The front ring of this fan wheel guides the air from a fixed inlet cone into the blades. Heights are from the back plate's inner face.

The cone needs a mouth of 335 mm bore with its rim at height 228.5 mm, and reaches 6.5 mm inside without touching. Eight aluminium blades are welded underneath. Their tips stand at radius 250 mm and are 155 mm high; toward the inlet they rise to 192 mm at radius 172 mm. One tip marks 0°.

Air flow is about 1.5 m³/s and the wheel turns at 1,380 rpm. Nothing may turn beyond 560 mm diameter. Balancing puts a washer, 16 mm across, on a 3.2 mm rivet at radius 238 mm and 200° on the wheel drawn; its mass and place differ from wheel to wheel. The air is clean and the wheel gets wiped. We make 2,000 a year and cannot press parts over 300 mm.

Round, thin and too big for the presses, this shape is spun over a mandrel of its air side, from 2 mm 5052-H32. The alloy welds to the blades and needs no coating in clean air. Nothing is undercut, so the ring comes straight off the mandrel, and the clamped bottom is then parted from the neck.

Air enters at 1.5/0.088 = 17 m/s and has to turn outward without breaking away from the wall. A bend of 55 mm radius does that. It runs without a corner into a cone that slopes at 8° down to the rim, where the passage is 155 mm wide. This line also meets the blades at 192 mm height.

The neck ends in 14 mm of straight wall, so the cone's 6.5 mm overlap lies wholly in an even gap. The rim is 502 mm across and just covers the blade tips. The 3.3 mm rivet hole is drilled only at balancing, where the weight is needed, and square to the slope, so the washer lies flat.

The part in CadQuery (millimetres):

```python
"""Shroud."""

from math import cos, radians, sin, sqrt, tan
import cadquery as cq

PLATE_T = 2.5
OUTLET_W = 155
SHROUD_D, SHROUD_T, SHROUD_SLOPE, SHROUD_BEND = 502, 2, 8, 55
INLET_D, WHEEL_DEPTH = 335, 231
RIVET_HOLE = 3.3
SHROUD_WEIGHT_R, SHROUD_WEIGHT_ANGLE = 238, 200  # second balancing plane
SLOPE = radians(SHROUD_SLOPE)
BEND_R = INLET_D / 2 + SHROUD_BEND
CONE_END = BEND_R - SHROUD_BEND * sin(SLOPE)
NECK_H = OUTLET_W + (SHROUD_D / 2 - CONE_END) * tan(SLOPE) + SHROUD_BEND * cos(SLOPE)


def shroud_height(r):
    """The passage's width, from back plate to shroud, at radius r."""
    if r >= CONE_END:
        return OUTLET_W + (SHROUD_D / 2 - r) * tan(SLOPE)
    return NECK_H - sqrt(SHROUD_BEND**2 - (BEND_R - r) ** 2)


weight_angle = radians(SHROUD_WEIGHT_ANGLE)
weight_normal = cq.Vector(sin(SLOPE) * cos(weight_angle), sin(SLOPE) * sin(weight_angle), cos(SLOPE))
weight_foot = cq.Vector(SHROUD_WEIGHT_R * cos(weight_angle), SHROUD_WEIGHT_R * sin(weight_angle),
                        shroud_height(SHROUD_WEIGHT_R))
SHROUD_WEIGHT = cq.Plane(origin=weight_foot + weight_normal * SHROUD_T, normal=weight_normal)

# sheet thickness, square to the cone
dr, dz = SHROUD_T * sin(SLOPE), SHROUD_T * cos(SLOPE)

shroud = (
    cq.Workplane("XZ")
    .moveTo(SHROUD_D / 2, OUTLET_W)
    .lineTo(CONE_END, shroud_height(CONE_END))
    .tangentArcPoint((INLET_D / 2, NECK_H), relative=False)
    .lineTo(INLET_D / 2, WHEEL_DEPTH - PLATE_T)  # inlet neck
    .lineTo(INLET_D / 2 + SHROUD_T, WHEEL_DEPTH - PLATE_T)
    .lineTo(INLET_D / 2 + SHROUD_T, NECK_H)
    .tangentArcPoint((CONE_END + dr, shroud_height(CONE_END) + dz), relative=False)
    .lineTo(SHROUD_D / 2 + dr, OUTLET_W + dz)
    .close()
    .revolve(360, (0, 0, 0), (0, 1, 0))
)
rivet_hole = cq.Workplane(SHROUD_WEIGHT).circle(RIVET_HOLE / 2).extrude(-2 * SHROUD_T)

result = shroud.cut(rivet_hole)
```
